Camera cables climb inside a hollow arm on an outdoor camera head. Close the arm's open side so that rain stays out and the cables can still be reached.

Heights are from the tilt axis, widths from the arm's middle. The arm's outer face is flat, 88 mm wide, and runs from 36 mm below the axis to 142 mm above it. Its pocket is 52 mm wide, from −24 to +136 mm. Eight M4 threads stand at ±35 mm, at heights −28, 26, 80 and 134. A rubber gasket, 1.5 mm thick, covers the face around the pocket and has to be squeezed by about a fifth.

The arm tilts through 110° and may brush against branches. It is painted. 20 a year.

Nothing asks for depth, so a flat plate will do: 5052-H32 sheet, 3.04 mm thick, laser-cut and powder-coated. It resists weather, and at 20 a year it needs no tool.

The outline follows the arm's face, 88 × 178 mm, so the gasket is backed over its full area and no edge stands out to catch a branch. The corners are rounded by 3 mm.

Stiffness sets the thickness. Along the sides the screws are 54 mm apart, but across the top the gap is 70 mm, and there the pocket leaves a land only 6 mm wide. A thin sheet would bow up between these screws and let go of the gasket just where rain arrives. The top edge is still the place to watch in a spray test.

Eight 4.5 mm holes pass the M4 screws. With those out, the whole pocket lies open.

The model, in build123d:

```python
"""Arm cover. It lies flat here: x is the width from the arm's middle, y the height from the tilt axis, and z = 0 lies on the gasket."""

from math import hypot
from build123d import *

T3 = 3.04
CLEAR = {3: 3.4, 4: 4.5, 5: 5.5, 6: 6.6, 8: 9.0, 10: 10.5}
ARM_W = 88
FAR_ARM_DROP = 36
ARM_COVER_SCREWS = [(y, z) for y in (-35, 35) for z in (-28, 26, 80, 134)]


def chamfered(points):
    """Corners of a polygon; a third number breaks that corner by so much."""
    out = []
    for before, here, after in zip([points[-1], *points], points, [*points[1:], points[0]]):
        if len(here) == 2:
            out.append(tuple(here))
            continue
        for other in (before, after):
            share = here[2] / hypot(other[0] - here[0], other[1] - here[1])
            out.append((here[0] + (other[0] - here[0]) * share, here[1] + (other[1] - here[1]) * share))
    return out


def half_section(points):
    """The face that is revolved about z, from (radius, z) corners."""
    return Face(Wire.make_polygon([(r, 0, z) for r, z in chamfered(points)]))


def outline(points, plane=Plane.XY):
    """A flat face; a third number rounds that corner."""
    face = Face(Wire.make_polygon([p[:2] for p in points]))
    face = face if face.normal_at().Z > 0 else -face
    for x, y, radius in (p for p in points if len(p) == 3):
        face = face.fillet_2d(radius, [face.vertices().sort_by_distance((x, y, 0))[0]])
    return plane.from_local_coords(face)


def level(z, up=1):
    """A plane at that height that faces up or down; facing down, its y is reversed."""
    return Plane((0, 0, z), (1, 0, 0), (0, 0, up))


def sink(plane, points, section):
    cutter = Solid.revolve(half_section(section), 360, Axis.Z)
    add([cutter.moved(plane.location * Pos(x, y)) for x, y in points], mode=Mode.SUBTRACT)


def holes(plane, points, d, depth):
    """Plain holes into the face that the plane lies on; a through thread is one at its major diameter."""
    sink(plane, points, [(0, 0), (d / 2, 0), (d / 2, -depth), (0, -depth)])


def block(x, y, z, radius=0, mode=Mode.ADD):
    """A block between pairs of coordinates, its upright edges rounded."""
    corners = [(x[0], y[0]), (x[1], y[0]), (x[1], y[1]), (x[0], y[1])]
    extrude(outline([(*c, radius) if radius else c for c in corners], level(z[0])), z[1] - z[0], mode=mode)


def both(size):
    return -size / 2, size / 2


FAR_TOP = ARM_COVER_SCREWS[-1][1] + 8

with BuildPart() as cover:
    block(both(ARM_W), (-FAR_ARM_DROP, FAR_TOP), (0, T3), 3)
    holes(level(T3), ARM_COVER_SCREWS, CLEAR[4], T3)

result = cover.part
```
